The middle section of a steering servo holds its motor, sensor and lower gear bearings. Sizes are in mm: x from the body's middle toward the output, z from the servo's underside.

- Body 40×20, z 6 to 23; 0.6 seal cords at both joints
- Lid room 37.8×17.8, corners clipped 5.2 and rounded 3
- Cover lip 37.3×17.3, corners clipped 5.67 and rounded 3.15, up to z 6.8
- Motor 17×15 at x −8.9, face at z 22, pilot 5, M1.6 threads at y ±5; its 3.24 pinion reaches z 26.4
- Output bearing 10×2.5 at x 10, top z 24.9, 201 N
- Sensor 9.8 across below it, face z 21.4, pilot 8, flange 16.2×3, M1.6 screws on radius 6.6 at 108° and 288°
- Bushes 4.02×2.2: x −0.8, top z 25.1; x −9.5, top z 29.6
- Clear a 14.1 wheel at x −0.8, z 25.2–26.2, and a 6.4 drum bore round x −9.5
- Board 1 thick, top z 9.6, beside the motor
- M2 screws at ±17.5, ±7.5
- 20,000 a year

Two things settle this part: motor heat must reach the outside, and every gear axis must sit true to the others. A die casting in A380 conducts well and pays at 20,000 a year. Milling then places the seats.

The motor pocket is 17.1 mm, close enough for heat-sink paste. It leaves a 0.95 mm web to the board's room, where a 0.5 mm ledge stops the board at z 9.6.

The gear deck doubles as the spigot, 0.03 mm a side smaller than the lid's room, so it lines up the upper and lower bearings. Its groove leaves 0.48 mm to the lid's wall and squeezes the 0.6 mm cord by 20%.

One bush has to sit above the motor pinion. A 5.8 mm post carries it inside the 6.4 mm drum with 0.3 mm to spare. The post's foot is hollowed for the pinion and undercut to 14.6 mm for the wheel, which slides in sideways.

The model, in FreeCAD:

```python
"""Middle case."""

import math
import FreeCAD as App
import Part
from FreeCAD import Vector

BODY_L, BODY_W, BODY_CHAMFER = 40, 20, 1
OUTPUT_X = 10
DRAFT, CAST_R = 3, 0.8  # the upright sides are milled; what stays as cast has draft, and inside the case a radius at its root
# gears as (module, teeth)
MOTOR_PINION, FIRST_WHEEL = (0.3, 8), (0.3, 46)
SECOND_PINION, THIRD_WHEEL = (0.3, 11), (0.3, 47)
THIRD_PINION, OUTPUT_GEAR = (0.4, 12), (0.4, 42)


def centres(pinion, wheel):
    return pinion[0] * (pinion[1] + wheel[1]) / 2


CENTRE_X = OUTPUT_X - centres(THIRD_PINION, OUTPUT_GEAR)
SECOND_X = CENTRE_X - centres(SECOND_PINION, THIRD_WHEEL)
MOTOR_X = CENTRE_X - centres(MOTOR_PINION, FIRST_WHEEL)
SECOND_Z = 29.6
EDGE_BREAK = 0.1
BEARING_D = 10
BEARING_B = 2.5
BUSH_D = 4
BUSH_L = 2.2
BUSH_DEPTH = 2
GROOVE_DEPTH = 0.48
GROOVE_W = 0.8
LEAD_IN, SMALL_LEAD_IN = 0.3, 0.2
LOWER_JOINT_Z, UPPER_JOINT_Z, GEAR_DECK_Z = 6, 23, 24.9
GEAR_ROOM, SPIGOT_PLAY, GROOVE_Z = (37.8, 17.8, 5.2, 3), 0.03, 23.2
POST_D, WHEEL_ROOM_D, WHEEL_ROOM_H = 5.8, 14.6, 1.6
PINION_ROOM_D, PINION_ROOM_Z = 3.6, 26.7
LOWER_ROOM, LOWER_ROOM_Z = (37.4, 17.4, 5.7, 3.2), 7
BOARD_ROOM_X, LEDGE, BOARD_ROOM_R, SENSOR_ROOF_Z = 0.6, 0.5, 3.2, 21.1
SENSOR_DECK_Z, POT_SEAT_L, POT_SEAT_W, POT_SEAT_D = 21.4, 16.6, 5.2, 10.4
LIP_PLAY = 0.05
SCREW_X = 17.5
SCREW_Y = 7.5
SCREW_HOLE = 2.2
UNIT_SCREW_D = 1.6
UNIT_SCREW_HOLE = 1.8
UNIT_SEAT_D = 3.3
UNIT_SEAT_DEPTH = 1.7
MOTOR_D = 17
MOTOR_Z = 22
MOTOR_PLAY = 0.1
MOTOR_PILOT_D = 5
MOTOR_PILOT_H = 0.7
MOTOR_SCREW_SPAN = 10
POT_PILOT_D = 8
POT_SCREW_R = 6.6
POT_SCREW_ANGLE = 108
BOARD_Z = 8.6
BOARD_T = 1
POST_Z = SECOND_Z - BUSH_L + BUSH_DEPTH
BOARD_TOP_Z = BOARD_Z + BOARD_T
CORNERS = ((1, 1), (-1, 1), (-1, -1), (1, -1))
CASE_SCREWS = [(i * SCREW_X, j * SCREW_Y) for i, j in CORNERS]
MOTOR_SCREWS = [(MOTOR_X, j * MOTOR_SCREW_SPAN / 2) for j in (1, -1)]
POT_SCREWS = [(OUTPUT_X + j * POT_SCREW_R * math.cos(math.radians(POT_SCREW_ANGLE)), j * POT_SCREW_R * math.sin(math.radians(POT_SCREW_ANGLE))) for j in (1, -1)]


def rounded(corners):
    """A face from (x, y, radius) corners."""
    bends = []
    for i, (x, y, radius) in enumerate(corners):
        corner = Vector(x, y, 0)
        last = corners[i - 1]
        following = corners[(i + 1) % len(corners)]
        to_last = (Vector(last[0], last[1], 0) - corner).normalize()
        to_next = (Vector(following[0], following[1], 0) - corner).normalize()
        half = to_last.getAngle(to_next) / 2
        reach = radius / math.tan(half)
        inward = (to_last + to_next).normalize()
        middle = corner + inward * (radius / math.sin(half) - radius)
        bends.append((corner + to_last * reach, middle, corner + to_next * reach, radius))
    edges = []
    for i, (start, middle, end, radius) in enumerate(bends):
        if radius > 0:
            edges.append(Part.Arc(start, middle, end).toShape())
        edges.append(Part.LineSegment(end, bends[(i + 1) % len(bends)][0]).toShape())
    return Part.Face(Part.Wire(edges))


def clipped(length, width, clip, radius=0, inset=0):
    """A rectangle with its corners clipped at 45 degrees and rounded, set in by inset all round."""
    x, y = length / 2 - inset, width / 2 - inset
    c = clip - inset * (2 - math.sqrt(2))
    r = max(radius - inset, 0)
    points = ((x, y - c), (x - c, y), (c - x, y), (-x, y - c), (-x, c - y), (c - x, -y), (x - c, -y), (x, c - y))
    return rounded([(px, py, r) for px, py in points])


def board_room(inset=0):
    """The lower room's half under the output shaft."""
    length, width, clip, radius = LOWER_ROOM
    x, y = length / 2 - inset, width / 2 - inset
    c = clip - inset * (2 - math.sqrt(2))
    r = max(radius - inset, 0)
    x0, r0 = BOARD_ROOM_X + inset, max(BOARD_ROOM_R - inset, 0)
    return rounded([(x0, -y, r0), (x - c, -y, r), (x, c - y, r), (x, y - c, r), (x - c, y, r), (x0, y, r0)])


def prism(outline, z0, z1):
    return outline.translated(Vector(0, 0, z0)).extrude(Vector(0, 0, z1 - z0))


def pot_seat():
    """The milled seat of the potentiometer and its flange."""
    r = POT_SEAT_W / 2
    e = POT_SEAT_L / 2 - r
    slot = Part.Face(Part.Wire([
        Part.LineSegment(Vector(-e, -r, 0), Vector(e, -r, 0)).toShape(),
        Part.Arc(Vector(e, -r, 0), Vector(e + r, 0, 0), Vector(e, r, 0)).toShape(),
        Part.LineSegment(Vector(e, r, 0), Vector(-e, r, 0)).toShape(),
        Part.Arc(Vector(-e, r, 0), Vector(-e - r, 0, 0), Vector(-e, -r, 0)).toShape(),
    ]))
    slot = slot.rotated(Vector(0, 0, 0), Vector(0, 0, 1), POT_SCREW_ANGLE).translated(Vector(OUTPUT_X, 0, 0))
    flange = Part.makeCylinder(POT_SEAT_D / 2, SENSOR_DECK_Z - BOARD_TOP_Z, Vector(OUTPUT_X, 0, BOARD_TOP_Z))
    return prism(slot, BOARD_TOP_Z, SENSOR_DECK_Z).fuse(flange)


def seat(x, z, d, depth, lead=LEAD_IN):
    """A flat-bottomed bore with a lead-in, from z along the sign of depth."""
    along = Vector(0, 0, math.copysign(1, depth))
    mouth = Vector(x, 0, z)
    cone = Part.makeCone(d / 2 + lead, d / 2, lead, mouth, along)
    bore = Part.makeCylinder(d / 2, abs(depth) - lead, mouth + along * lead, along)
    return cone.fuse(bore)


def sensor_room():
    """Room behind the board's ledge"""
    height = SENSOR_ROOF_Z - BOARD_TOP_Z
    bottom = board_room(LEDGE).OuterWire.translated(Vector(0, 0, BOARD_TOP_Z))
    top = board_room(LEDGE + height * math.tan(math.radians(DRAFT))).OuterWire.translated(Vector(0, 0, SENSOR_ROOF_Z))
    room = Part.makeLoft([bottom, top], True, True)
    return room.makeFillet(CAST_R, [e for e in room.Edges if e.CenterOfMass.z > SENSOR_ROOF_Z - 0.01])


case = prism(clipped(BODY_L, BODY_W, BODY_CHAMFER), LOWER_JOINT_Z, UPPER_JOINT_Z)
for x, y in CASE_SCREWS:
    case = case.cut(Part.makeCylinder(SCREW_HOLE / 2, UPPER_JOINT_Z - LOWER_JOINT_Z, Vector(x, y, LOWER_JOINT_Z)))

# the gear deck is the top case's spigot
deck = prism(clipped(*GEAR_ROOM, SPIGOT_PLAY), UPPER_JOINT_Z, GEAR_DECK_Z)
deck = deck.makeChamfer(SMALL_LEAD_IN, [e for e in deck.Edges if e.CenterOfMass.z > GEAR_DECK_Z - 0.01])
case = case.fuse(deck)

# seal groove
groove = prism(clipped(*GEAR_ROOM), GROOVE_Z, GROOVE_Z + GROOVE_W)
groove = groove.cut(prism(clipped(*GEAR_ROOM, GROOVE_DEPTH), GROOVE_Z, GROOVE_Z + GROOVE_W))
case = case.cut(groove)

# post over the motor pinion, with an undercut for the first wheel
post = Part.makeCylinder(POST_D / 2, POST_Z - GEAR_DECK_Z, Vector(SECOND_X, 0, GEAR_DECK_Z))
post = post.cut(Part.makeCylinder(WHEEL_ROOM_D / 2, WHEEL_ROOM_H, Vector(CENTRE_X, 0, GEAR_DECK_Z)))
case = case.fuse(post).removeSplitter()

# rebate for the lower seal
case = case.cut(prism(clipped(*LOWER_ROOM, LIP_PLAY - GROOVE_W), LOWER_JOINT_Z, LOWER_JOINT_Z + GROOVE_DEPTH))
# room for the cover's lip
case = case.cut(prism(clipped(*LOWER_ROOM), LOWER_JOINT_Z, LOWER_ROOM_Z))
# board pocket
case = case.cut(prism(board_room(), LOWER_ROOM_Z, BOARD_TOP_Z))
case = case.cut(sensor_room())
case = case.cut(pot_seat())

# motor pocket, pilot seat and pinion room
case = case.cut(Part.makeCylinder((MOTOR_D + MOTOR_PLAY) / 2, MOTOR_Z - LOWER_ROOM_Z, Vector(MOTOR_X, 0, LOWER_ROOM_Z)))
case = case.cut(seat(MOTOR_X, MOTOR_Z, MOTOR_PILOT_D, MOTOR_PILOT_H + 2 * EDGE_BREAK, SMALL_LEAD_IN))
case = case.cut(Part.makeCylinder(PINION_ROOM_D / 2, PINION_ROOM_Z - MOTOR_Z, Vector(MOTOR_X, 0, MOTOR_Z)))

for x, y in MOTOR_SCREWS:
    case = case.cut(Part.makeCylinder(UNIT_SCREW_HOLE / 2, GEAR_DECK_Z - MOTOR_Z, Vector(x, y, MOTOR_Z)))
    case = case.cut(Part.makeCylinder(UNIT_SEAT_D / 2, UNIT_SEAT_DEPTH, Vector(x, y, GEAR_DECK_Z - UNIT_SEAT_DEPTH)))
for x, y in POT_SCREWS:  # M1.6
    case = case.cut(Part.makeCylinder(UNIT_SCREW_D / 2, GEAR_DECK_Z - SENSOR_DECK_Z, Vector(x, y, SENSOR_DECK_Z)))

# bearing seat and the sensor's pilot hole
case = case.cut(seat(OUTPUT_X, GEAR_DECK_Z, BEARING_D, -BEARING_B, SMALL_LEAD_IN))
case = case.cut(Part.makeCylinder(POT_PILOT_D / 2, GEAR_DECK_Z - SENSOR_DECK_Z, Vector(OUTPUT_X, 0, SENSOR_DECK_Z)))

# bush seats
for x, z in ((CENTRE_X, GEAR_DECK_Z), (SECOND_X, POST_Z)):
    case = case.cut(seat(x, z, BUSH_D, -BUSH_DEPTH))

result = case.removeSplitter()
Part.show(result)
```
